- Closes the back of the open slot through which a laser scanner looks out of a footpath robot; keeps spray and hands out of the base. 40 a year.
- Datum: x from the robot's middle toward this end, y from its centre line, z from the ground.
- Scanner axis at x = 748, y = 0. It should see at least 205 degrees round.
- Skirts: inner faces at y = ±453, ending at x = 505.
- Deck underside at z = 497. The bumper's lid, top at z = 382, must slide out beneath.
- The steel frame to hang on: 40 mm square tubes from z = 457 to 497, along both sides (outer faces at y = ±451.5) and across, reaching x = 580.
- Cables behind it reach x = 640 within y = ±150, up to z = 414.
- Carries only its own weight and a prodding hand. Wet, salty surroundings.

The wall must stand ahead of the cables yet leave the scanner its view. A straight wall at x = 660 would limit the view to 202 degrees. So only the middle 380 mm stands there, about 20 mm clear of the cables, and two wings sweep back to the skirts at x = 505. The scanner then sees 230 degrees.

It is one strip of 1.5 mm S235, laser cut, with two bends of about 31 degrees, and a small triangle of the same sheet welded to each wing. Mild steel welds straight to the frame, and the load asks for no more thickness. Powder coating after welding deals with the salt.

The strip is 112 mm high and leaves 1.5 mm under the deck and over the lid. Each wing is notched for 150 mm from its tip, from z = 457 up, to pass the side and cross tubes. The notch's lower edge meets their undersides, where it is welded. In the corner between side and cross tube, however, the notch has no tube above it: alone it would leave a triangle of about 11 by 19 mm open ahead of each wing, and spray would get through it over the wall. So a 1.5 mm steel triangle closes each corner, 27 mm along x and 46 mm along y, which laps both tubes by 10 mm. It is welded to the wing first, then to the undersides of the tubes. The seam between the tubes is ground flush there, so that the triangle lies flat.

The part in CadQuery (millimetres):

```python
"""Slot wall. The back of the scanner slot, from skirt to skirt. It hangs on the frame: nose and electronics box slide out under it."""

import cadquery as cq

SHEET = 2
PLATE = 3
WEB_T = 1.5
TUBE = 40
HALF_W = 455
DECK_Z = 500
SLOT_X = 505
SLOT_LOW = 382
SLOT_WALL_X, SLOT_WALL_Y, SLOT_WALL_GAP = 660, 190, 1.5
RAIL_Z = DECK_Z - PLATE - TUBE / 2
CROSS_X = (-560, -95, 95, 560)  # middles of the cross tubes; the last one sets the notch
LAP = 10  # of the corner triangles under each tube


def both_ways(half):
    """Corners mirrored about v = 0."""
    return half + [(u, -v) for u, v in half[::-1]]


tip = cq.Vector(SLOT_X, SHEET + SLOT_WALL_GAP - HALF_W, 0)
corner = cq.Vector(SLOT_WALL_X, -SLOT_WALL_Y, 0)
wing = (corner - tip).normalized()
low, high = SLOT_LOW + SLOT_WALL_GAP, DECK_Z - PLATE - SLOT_WALL_GAP

face = both_ways([(tip.x, tip.y), (corner.x, corner.y)])
back = both_ways([
    (tip.x - WEB_T * wing.y, tip.y + WEB_T * wing.x),
    (corner.x - WEB_T, corner.y + WEB_T * wing.x / (1 + wing.y)),
])

# Bent at an inside radius of one thickness
wall = (
    cq.Workplane("XY", origin=(0, 0, low))
    .polyline(face + back[::-1])
    .close()
    .extrude(high - low)
    .edges("|Z")
    .edges(">>X[-2]")
    .fillet(WEB_T)
    .edges("|Z")
    .edges(">>X")
    .fillet(2 * WEB_T)
)

notch = (CROSS_X[-1] + TUBE / 2 + SLOT_WALL_GAP - SLOT_X) / wing.x
cutter = cq.Workplane(
    cq.Plane(origin=(tip.x, tip.y, RAIL_Z), xDir=wing, normal=(0, 0, 1))
).box(2 * notch, 4 * WEB_T, TUBE)

# A triangle under the tubes shuts the corner between them; the wing's tip is level with the side tube's outer face
near = tip + wing * ((TUBE - LAP) / wing.y)
far = tip + wing * ((CROSS_X[-1] - TUBE / 2 + LAP - SLOT_X) / wing.x)
triangle = (
    cq.Workplane("XY", origin=(0, 0, RAIL_Z - TUBE / 2 - WEB_T))
    .polyline([(near.x, near.y), (far.x, near.y), (far.x, far.y)])
    .close()
    .extrude(WEB_T)
)

result = (
    wall.cut(cutter)
    .cut(cutter.mirror("XZ"))
    .union(triangle)
    .union(triangle.mirror("XZ"))
)
```
